Air reaches a finger's chain of bellows through a soft tube of 5 mm outside and 3 mm bore; this part leads it from the tube into the first bellows. It sits in a mount 16 mm long, whose end walls are 1.1 mm thick with 13.16 mm holes on one axis and a 15.4 mm wide room between them, 13.6 mm over its middle 6 mm. From the mount's middle, the bellows' neck comes in from 8 to 3 mm on the front side. It has a 12.4 mm bore, 11.7 mm over its last 2.2 mm, and a 0.4 mm wall. The tube arrives at the rear along the same axis. Pressure runs from -0.6 to +1.3 bar, and the part must not be pushed out backwards. Tube and neck go on by hand, without glue. 80,000 a year are needed.

At 1.3 bar the air pushes this piece backwards with about 16 N (0.13 x 121 mm²). A 15 mm flange, 1.1 mm thick at its rim, bears on the inside of the rear wall, whose hole is 13.16 mm. Behind it a hub of about 12.9 mm fills that hole and centres the piece.

The front is a spigot with a 12.74 mm ring, which stretches the neck's 11.7 mm end by 9% and so seals it. A shoulder stops the neck at its full depth.

The tail is 6 mm long and 3.3 mm across, with a 3.6 mm barb, so the 3 mm tube grips by its own stretch. Its wall is 1 mm, which leaves a 1.3 mm bore. A 0.3 mm radius strengthens its root.

It is injection-moulded in ABS and parted along the axis to free the barb. A slide forms the bore and the sealing ring, which keeps the parting line off the seal.

The model, in FreeCAD:

```python
"""Nipple. It leads the branch tube into the first bellows."""

import math

import FreeCAD as App
import Part
from FreeCAD import Vector

MOUNT_L = 16
WALL = 1.1
INSIDE_R = 0.5
ROOT_D = 13.2
SKIN = 0.4
BORE_D = ROOT_D - 2 * SKIN
NECK_D, NECK_L = ROOT_D, 5
SEAL_D = 12.5  # the outside of a neck's narrower end before it goes on; it seals by its stretch over the spigot
SPIGOT_D, SPIGOT_L, SPIGOT_BORE, COLLAR_D = BORE_D + 0.04, NECK_L + 0.5, 10.4, 13.3  # a spigot reaches through the mount's end wall
NOSE_D = SEAL_D - 2 * SKIN - 0.2  # its tip enters the unstretched neck
SEAT_D = NECK_D - 0.04  # that wall squeezes the neck onto it by a tenth of its thickness
FLANGE_D, FLANGE_L = 15, 1.2  # a nipple bears with it on the root mount's rear wall
TUBE_BORE = 3
TAIL_L, TAIL_GRIP, BARB, TAIL_WALL = 6, 0.3, 0.15, 1
TAIL_ROOT = 0.3  # the radius at the foot of a moulded tail


def rounded(before, corner, after, radius):
    """The arc that rounds a corner between its two neighbours."""
    u = (before - corner).normalize()
    v = (after - corner).normalize()
    half = u.getAngle(v) / 2
    inward = (u + v).normalize()
    reach = radius / math.tan(half)
    middle = corner + inward * (radius / math.sin(half) - radius)
    return corner + u * reach, middle, corner + v * reach


def turned(*profile):
    """A round piece about X, from points (x, diameter) or (x, diameter, radius of that corner), the first one sharp."""
    points = [Vector(x, d / 2, 0) for x, d, *_ in profile]
    edges = []
    end = points[0]
    for i in range(1, len(points)):
        if len(profile[i]) > 2:
            start, middle, stop = rounded(points[i - 1], points[i], points[(i + 1) % len(points)], profile[i][2])
            edges.append(Part.LineSegment(end, start).toShape())
            edges.append(Part.Arc(start, middle, stop).toShape())
            end = stop
        else:
            edges.append(Part.LineSegment(end, points[i]).toShape())
            end = points[i]
    edges.append(Part.LineSegment(end, points[0]).toShape())
    section = Part.Face(Part.Wire(edges))
    return section.revolve(Vector(0, 0, 0), Vector(1, 0, 0), 360)


def spigot(x):
    """The profile of a spigot for a bellows' neck, from its tip over a sealing ring, which stretches the neck's end, back to its shoulder at x."""
    ring = x + 1
    return [(x + SPIGOT_L, NOSE_D), (x + NECK_L, SPIGOT_D - 0.02), (ring + 0.8, SPIGOT_D + 0.04), (ring, SPIGOT_D + 2 * BARB), (ring - 0.4, SPIGOT_D + 0.04), (x, SPIGOT_D + 0.06, 0.2)]


def tail(x, bore=TUBE_BORE, root=0):
    """The profile of a barbed tail for a tube of that bore, from its root at x to its tip toward -x."""
    d = bore + TAIL_GRIP
    return [(x, d, root) if root else (x, d), (x - TAIL_L + 2.5, d), (x - TAIL_L + 2.4, d + 2 * BARB), (x - TAIL_L, d - 0.1)]


def tail_bore(bore=TUBE_BORE):
    return bore + TAIL_GRIP - 2 * TAIL_WALL


SHOULDER = MOUNT_L / 2 - NECK_L
STOP = MOUNT_L / 2 - WALL - 0.2
NIPPLE_BODY = [*spigot(SHOULDER), (SHOULDER, COLLAR_D), (FLANGE_L + 0.3 - STOP, COLLAR_D - 0.2), (FLANGE_L - STOP, FLANGE_D), (0.1 - STOP, FLANGE_D),
               (-STOP, SEAT_D - 0.2), (0.4 - MOUNT_L / 2, SEAT_D - 0.3)]
NIPPLE_ROOM = [(SHOULDER + SPIGOT_L, SPIGOT_BORE), (-STOP + 0.5, SPIGOT_BORE - 0.3, INSIDE_R)]
NIPPLE_BORE = [(-MOUNT_L / 2 - TAIL_L, tail_bore()), (-STOP + 0.5, tail_bore() + 0.14), *reversed(NIPPLE_ROOM)]

result = turned(*NIPPLE_BODY, *tail(-MOUNT_L / 2, root=TAIL_ROOT), *NIPPLE_BORE)
Part.show(result)
```
